A slotted aluminium upright, 20 mm square, stands on a base plate and carries 1.4 kg of sensors. Braces at its front and rear faces must stop it rocking when the vehicle brakes or hits a bump, which pushes with 14 N at 330 mm above the plate. The plate has an M5 thread 42 mm from the upright's axis on each of the two sides. The upright takes M5 nuts anywhere along its slots. The braces may reach up to 105 mm; above that, the slots are kept for instruments. They work outdoors. Ten a year, two to a vehicle.

A folded angle bolts to both neighbours without welding, and one shape fits front and rear. I cut it from 3 mm 5052-H32, which bends without cracking over a 4 mm inside radius.

The push gives 14 N × 330 mm = 4.6 N m at the plate. If the braces took all of it, the upright would tip about its own lower edge, and the one screw that holds it down, 52 mm away, would see 89 N. The foot then bends over the 32 mm from screw to upright with 2.8 N m. At 20 × 3 mm that is about 95 MPa, half the alloy's yield of some 190.

The brace is 20 mm wide, like the upright. Its leg is 100 mm high, with 5.5 mm holes at 35 and 85 mm: two screws 50 mm apart keep it from turning on the slot. The foot runs 12 mm past its own hole.

CAD program (build123d, mm):

```python
"""Mast stay."""

import math
from functools import cache
from build123d import *

UP = (0, 0, 1)
CLEAR = {2.5: 2.9, 3: 3.4, 4: 4.5, 5: 5.5, 6: 6.6, 8: 9, 10: 10.5}  # ISO 273 clearance holes
MAST = 20
STAY_T, STAY_H, STAY_FOOT_SCREW, STAY_SCREW_ZS = 3, 100, 42, (35, 85)
BASED = (Align.CENTER, Align.CENTER, Align.MIN)
CUT = Mode.SUBTRACT


def spot(at, along=UP, across=None):
    """A place whose z points along, and whose x across."""
    return Location(Plane(origin=at, z_dir=along, x_dir=across))


def outline(*corners):
    """A flat face through (x, y) or (x, y, corner radius)."""
    face = Face(Wire.make_polygon([c[:2] for c in corners]))
    for corner in corners:
        if len(corner) > 2:
            face = face.fillet_2d(corner[2], [face.vertices().sort_by_distance(corner[:2])[0]])
    return face


def slab(plane, face, height, mode=Mode.ADD):
    extrude(plane * face, height, dir=plane.z_dir, mode=mode)


def pegs(starts, along, d, length, mode=Mode.ADD):
    with Locations(*[spot(at, along) for at in starts]):
        Cylinder(d / 2, length, align=BASED, mode=mode)


def bores(mouths, along, d, depth):
    pegs(mouths, along, d, depth, CUT)


def pierce(plane, points, d, t):
    """Holes through a wall that lies on plane."""
    bores([plane.from_local_coords((x, y, 0)) for x, y in points], plane.z_dir, d, t)


def setback(angle, t, r=None):
    """From the sharp outer corner to where the bend begins."""
    return ((r or t) + t) * math.tan(math.radians(abs(angle) / 2))


def fold(plane, a, b, angle, t, r=None):
    """Bends a wall of thickness t along its edge a to b, toward the plane's normal (the wall lies to the right of a to b).
    Gives the plane of the flange beyond the bend: x along a to b, y away from the bend."""
    r = r or t
    start, end = plane.from_local_coords((*a, 0)), plane.from_local_coords((*b, 0))
    way, normal = (end - start).normalized(), plane.z_dir
    axis = Axis(start + normal * (t + r if angle > 0 else -r), way if angle > 0 else -way)
    revolve(Face(Wire.make_polygon([start, end, end + normal * t, start + normal * t])), axis, abs(angle))
    return Plane(origin=axis.position + (start - axis.position).rotate(Axis((0, 0, 0), axis.direction), abs(angle)),
                 x_dir=way, z_dir=normal.rotate(Axis((0, 0, 0), way), angle))


@cache
def make_mast_stay():
    """Stands against the mast at x = 0."""
    t, half = STAY_T, MAST / 2
    back, hole = setback(90, t, 4), STAY_FOOT_SCREW - MAST / 2
    with BuildPart() as stay:
        slab(Plane.XY, outline((back, -half), (hole + 12, -half, 4), (hole + 12, half, 4), (back, half)), t)
        pierce(Plane.XY, [(hole, 0)], CLEAR[5], t)
        leg = fold(Plane.XY, (back, -half), (back, half), 90, t, 4)
        slab(leg, outline((0, 0), (MAST, 0), (MAST, STAY_H - back, 4), (0, STAY_H - back, 4)), t)
        pierce(leg, [(half, z - back) for z in STAY_SCREW_ZS], CLEAR[5], t)
    return stay.part


result = make_mast_stay()
```
